- Joins two folding propeller blades to a motor. 240,000 a year, four to a drone.
- Datum: top of the motor's bell z = 0, shaft axis; mm.
- Motor: shaft 1.5 across, standing up to z = 5; two M2 threads, 2.3 deep, at x = ±5.
- Blades: each has a root ring of 5.9 outside and 4.0 bore, 5.1 high, whose centre lies at x = ±5. It must swing freely by more than 90° each way. Toward the shaft the ring is cut flat, 2.7 from its own centre.
- Speed: up to 10,000 rpm. Each blade weighs about 0.9 g, with its centre of mass 30 from the shaft.
- Torque: 9 mN m at most. Thrust: 0.8 N for the pair.
- Nothing may stand above z = 10.

At 10,000 rpm each blade pulls outward with 0.0009 kg x 0.030 m x 1,047² = 30 N, so the pivots matter more than thrust or torque. Stiff, moulded nylon with 30% glass suits them.

The hub is a bar 17 mm long, 7 mm wide and 2.1 mm thick, with two posts under it that stand on the bell. The posts are 3.7 to 3.8 mm thick and 5.3 mm long. The blade rings turn on them with about 0.2 mm of play, both across and in height. An M2 screw through each post clamps it to the bell, so the screws' load goes through the posts and never pinches a blade. The blade's pull presses on the post with about 30 / (3.8 x 5.1) = 1.5 MPa.

Lobes over the posts rise 0.5 mm, so that the flat screw heads sink flush at z = 7.9. A 3.3 mm pilot with a 1.7 mm hole centres the hub on the shaft and clears the flats of the rings.

The part in CadQuery (millimetres):

```python
"""Hub."""

import math
import cadquery as cq

DRAFT = math.tan(math.radians(0.7))
FIT = 0.1  # gap on each side of what lies in a moulded pocket
SHAFT_D = 1.5
PIVOT_X, POST_D, HUB_W, HUB_Z, HUB_T, LOBE_RISE = 5, 3.8, 7, 5.3, 2.1, 0.5
BLADE_SCREW, BLADE_SCREW_Z = (2, 9, 5.2, 1), 6.9
PILOT_D = 3.3


def pin(at, z0, z1, d, draft):
    """A round post that has diameter d at z1 and grows toward z0."""
    high = abs(z1 - z0)
    return cq.Workplane(
        obj=cq.Solid.makeCone(
            d / 2 + high * draft, d / 2, high, cq.Vector(at[0], at[1], z0), cq.Vector(0, 0, z1 - z0)
        )
    )


PIVOTS = [(PIVOT_X, 0), (-PIVOT_X, 0)]

top = HUB_Z + HUB_T
hub = cq.Workplane("XY", origin=(0, 0, HUB_Z)).slot2D(2 * PIVOT_X + HUB_W, HUB_W).extrude(HUB_T)
for at in PIVOTS:
    hub = hub.union(pin(at, top, top + LOBE_RISE, HUB_W - 0.6, 0.6))
    # The posts take the screws' load, so that the blades swing freely
    hub = hub.union(pin(at, HUB_Z, 0, POST_D - 0.1, 0.01))
hub = hub.union(pin((0, 0), HUB_Z, 0, PILOT_D, DRAFT))

inset = HUB_Z * DRAFT
rib = (
    cq.Workplane("XY")
    .rect(1 - 2 * inset, 5.2 - 2 * inset)
    .workplane(offset=HUB_Z)
    .rect(1, 5.2)
    .loft(ruled=True)
)
hub = hub.union(rib)

hub = (
    hub.copyWorkplane(cq.Workplane("XY", origin=(0, 0, top + LOBE_RISE)))
    .pushPoints(PIVOTS)
    .cboreHole(BLADE_SCREW[0] + 2 * FIT, BLADE_SCREW[2] + 0.3, top + LOBE_RISE - BLADE_SCREW_Z)
    .pushPoints([(0, 0)])
    .hole(SHAFT_D + 2 * FIT)
)

result = hub
```
